- Closes the top of the block that carries a tracking camera at the end of a mast's boom.
- Datum: the camera's upright pan axis, x away from the boom; heights from the block's flat top. Sizes in mm.
- The flat runs from x −30 to 26 and is 48 wide. At x −30 the block rises to height 28, with a hollow 8 radius at the root.
- Two M3 threads at x 14, 19.5 to each side, 9 deep.
- A 5 thick cable bundle comes from the boom along the middle, in a 32 wide slot that is open at the top and runs through the rise and the flat as far as a 39 well about the pan axis. The cable rises to 17 and dips into the well.
- Only knocks and wiping load it.
- It is seen from all over the theatre and should carry on the block's shape.
- One per mast, 60 a year.

This is a small visible shell that carries nothing, so resin printing and paint give a smooth surface without tooling.

The cap continues the block: 48 mm wide and 28 mm high, level with the rise behind it, with an 8.2 mm radius that nests in the hollow root. Its front slopes back and rounds into the top.

Inside it is hollow up to 25 mm and open toward the boom, so the cable passes freely over the bend into the well. The top is 3 mm thick and the sides 4 mm.

Two solid columns join the front wall and take the M3 screws. The heads sit deep in 6.3 mm counterbores, 6 mm above the block, so an M3 x 12 gets 6 mm of thread. The columns leave 30 mm between them for the cable. The front also has a shallow round recess of 15 mm.

CAD program (CadQuery, mm):

```python
"""Head cap, drawn with y up and z across: the pan axis is at x = 60, and the block's flat top at y = -14."""

import cadquery as cq

CLEAR = {2.5: 2.9, 3: 3.4, 4: 4.5, 5: 5.5, 6: 6.6, 8: 9, 10: 11, 12: 13.5}
HEAD = {2.5: 4.5, 3: 5.5, 4: 7, 5: 8.5, 6: 10, 8: 13, 10: 16, 12: 18}
BLOCK_HALF = 24
PAN_X = 60
CAP_SCREWS = [(side * 19.5, PAN_X + 14) for side in (1, -1)]
ALONG_Y = "ZX"  # sketch (z, x), extruded along y


def slab(points, z0, z1):
    """A polygon of corners (x, y, radius), extruded from z0 to z1 and rounded at its corners."""
    body = (
        cq.Workplane("XY", origin=(0, 0, z0))
        .polyline([(x, y) for x, y, r in points])
        .close()
        .extrude(z1 - z0)
    )
    for x, y, r in points:
        corner = cq.selectors.NearestToPointSelector((x, y, (z0 + z1) / 2))
        body = body.edges(corner).fillet(r)
    return body


def boss(d, y0, y1):
    """Cylinders along y at the cap screws."""
    return cq.Workplane(ALONG_Y, origin=(0, y0, 0)).pushPoints(CAP_SCREWS).circle(d / 2).extrude(y1 - y0)


CAP_SEAT = -14

room = slab([(20, -20, 1), (PAN_X + 25, -20, 1), (PAN_X + 12, 11, 15), (20, 11, 1)], -20, 20)
room = room.cut(
    cq.Workplane(ALONG_Y, origin=(0, -20, 0))
    .pushPoints([(z, x + 10) for z, x in CAP_SCREWS])
    .slot2D(20 + 2 * 4.4, 2 * 4.4, 90)
    .extrude(11 + 20)
)

# round recess in its front
front = cq.Plane(origin=(PAN_X + 26, CAP_SEAT, 0), xDir=(0, 0, 1), normal=(14 - CAP_SEAT, 12, 0))
recess = cq.Workplane(front).workplane(offset=-1).center(0, -10).circle(15 / 2).extrude(2)

cap = (
    slab(
        [(30.2, CAP_SEAT, 8.2), (PAN_X + 26, CAP_SEAT, 0.5), (PAN_X + 14, 14, 18), (30.2, 14, 2)],
        -BLOCK_HALF,
        BLOCK_HALF,
    )
    .cut(room)
    .cut(boss(CLEAR[3], CAP_SEAT, 14))
    .cut(boss(HEAD[3] + 0.8, CAP_SEAT + 6, 14))
    .cut(recess)
)

result = cap
```
